Under the pan of an analytical balance the weighing chamber needs a removable floor that catches spilt sample and is earthed. Sizes in mm from the pan's axis, y rearward.

- It lies loose on a flat deck. A lip on the deck ends at y -80; posts start at y 83.
- Door stops stand on the deck from 88.3 to each side.
- A fixed collar round the axis, 23.3 across at the deck, passes through it.
- A gutter in the deck, 5 deep, lies between radii of 12 and 38.
- A loose ring, 124 across with a 24 hole, lies on top, centred on the axis.
- An earthing spring pushes up with 0.5 N at x 82, y 46. The plate must stay down by its own weight.
- Liquid should not run off toward the glass at the rear.
- The user lifts it out by hand, and wipes it with water or 70% ethanol.
- 8,000 a year.

Spills, ethanol and earthing together point to bare stainless steel, 304, blanked, bent and polished.

The plate is 172 mm wide and runs from y -79.5 to 82, so it covers the deck between lip, stops and posts. Its thickness follows from the spring. At 0.8 mm the plate weighs about 1.7 N. About its far side edge that holds 1.7 x 86 = 146 N mm against the spring's 0.5 x 168 = 84. At 0.5 mm only about 92 would be left.

The rear edge is bent up into a 4 mm lip, which turns liquid back from the glass. The centre hole is 24 mm and leaves about 0.4 mm round the collar.

Two 20 mm finger holes sit 26 mm either side of the axis. They lie over the gutter, so fingertips find room below the plate, and under the loose ring, which covers them in use.

CAD program (build123d, mm):

```python
"""Floor plate. The pan's axis is at y = pan_y, not at the origin; z = 0 is the deck."""

from build123d import *

collar_d = 23
pan_y = 89
plate_x, plate_y, plate_t, plate_lip = 86, (9.5, 171), 0.8, 4
centre_hole = collar_d + 1
finger_d = 20
finger_r = 26


def outline(corners, plane=Plane.XY):
    """A face through corners (u, v) or (u, v, radius)."""
    with BuildSketch(plane) as sketch:
        Polygon(*[c[:2] for c in corners], align=None)
        for u, v, radius in (c for c in corners if len(c) == 3):
            fillet(sketch.vertices().sort_by_distance((u, v))[0], radius)
    face = sketch.sketch.face()
    return face if face.normal_at().dot(plane.z_dir) > 0 else -face


def across(profile, half=150):
    """A section (y, z), drawn out to both sides."""
    return Solid.extrude(outline(profile, Plane.YZ.offset(-half)), (2 * half, 0, 0))


plate_holes = [(0, pan_y, centre_hole), *[(s * finger_r, pan_y, finger_d) for s in (-1, 1)]]  # two for fingers, under the draft ring

with BuildPart() as plate:
    add(across([(plate_y[0], 0), (plate_y[1], 0, 2 * plate_t), (plate_y[1], plate_lip), (plate_y[1] - plate_t, plate_lip),
                (plate_y[1] - plate_t, plate_t, plate_t), (plate_y[0], plate_t)], plate_x))
    fillet(plate.edges().filter_by(Axis.Z).group_by(Axis.Y)[0], 2)
    for x, y, d in plate_holes:
        with Locations((x, y, plate_t)):
            Hole(d / 2)

result = plate.part
```
